- Anchors the lower end of the gas strut that holds up an engine hood's lid.
- Welds to the vertical inner face of a frame rail, a tube 20 mm high with 3 mm walls. Its corners are rounded to 4.5 mm, so only the middle 11 mm of that face is flat. The strut's pivot lies 46 mm inward from the face and 2 mm above the rail's top.
- The strut's eye is 18 mm wide with an M8 pivot bolt, and lies against one side of this part.
- The strut pushes with 200 N toward the rail, along a line 21 degrees from level with the lid shut and 34 degrees with it open.
- 300 a year; engine heat, dust and vibration.

The strut's push runs nearly along the line from pivot to rail, so a single flat lug is enough. With the lid open, the force passes about 16 mm from the middle of the root. The lug meets the rail only on its flat, so that makes 3.2 N·m on a section of 6.35 × 11 mm, or under 30 MPa, and the eye's 12 mm offset to one side adds about 33 MPa. S235 yields at 235 MPa. Thickness is therefore set by welding and by a firm seat for the pivot bolt, not by strength.

I cut it from 6.35 mm S235 by laser. The root is as high as the rail, 20 mm, but touches it only on the 11 mm flat, and is welded there along both sides. The lug rises slightly toward the pivot, which stands just above the rail.

The hole is 8.2 mm for the M8 bolt. The nose reaches 13 mm from its centre, leaving about 9 mm of metal. Its corners are rounded because hands work here when the lid is up.

The model, in FreeCAD:

```python
"""Strut foot, drawn in the machine's coordinates: x runs inward from the rail and y up. The rail's face is at x = -278.1, and its top at y = 588.1."""

import FreeCAD as App
import Part
from FreeCAD import Vector

SKIN = 1.9
PLATE_6 = 6.35
HOOD_Y = 280
DECK_Z = 590
BODY_Y = HOOD_Y - SKIN
RAIL_Z = DECK_Z - SKIN
STRUT_FOOT = (-232, 590)


def upright_edges(shape, corners):
    middles = [Vector(x, y, PLATE_6 / 2) for x, y in corners]
    return [e for e in shape.Edges if any(e.CenterOfMass.distanceToPoint(m) < 1e-4 for m in middles)]


def make_strut_foot():
    y, z = STRUT_FOOT
    points = [(-BODY_Y, RAIL_Z - 20), (y + 13, z - 13), (y + 13, z + 13), (y - 14, z + 13), (-BODY_Y, RAIL_Z)]
    outline = Part.makePolygon([Vector(px, py, 0) for px, py in points + points[:1]])
    lug = Part.Face(outline).extrude(Vector(0, 0, PLATE_6))
    lug = lug.makeFillet(11, upright_edges(lug, points[1:3]))
    lug = lug.makeFillet(10, upright_edges(lug, points[3:4]))
    return lug.cut(Part.makeCylinder(8.2 / 2, PLATE_6 + 2, Vector(y, z, -1)))


result = make_strut_foot()
Part.show(result)
```
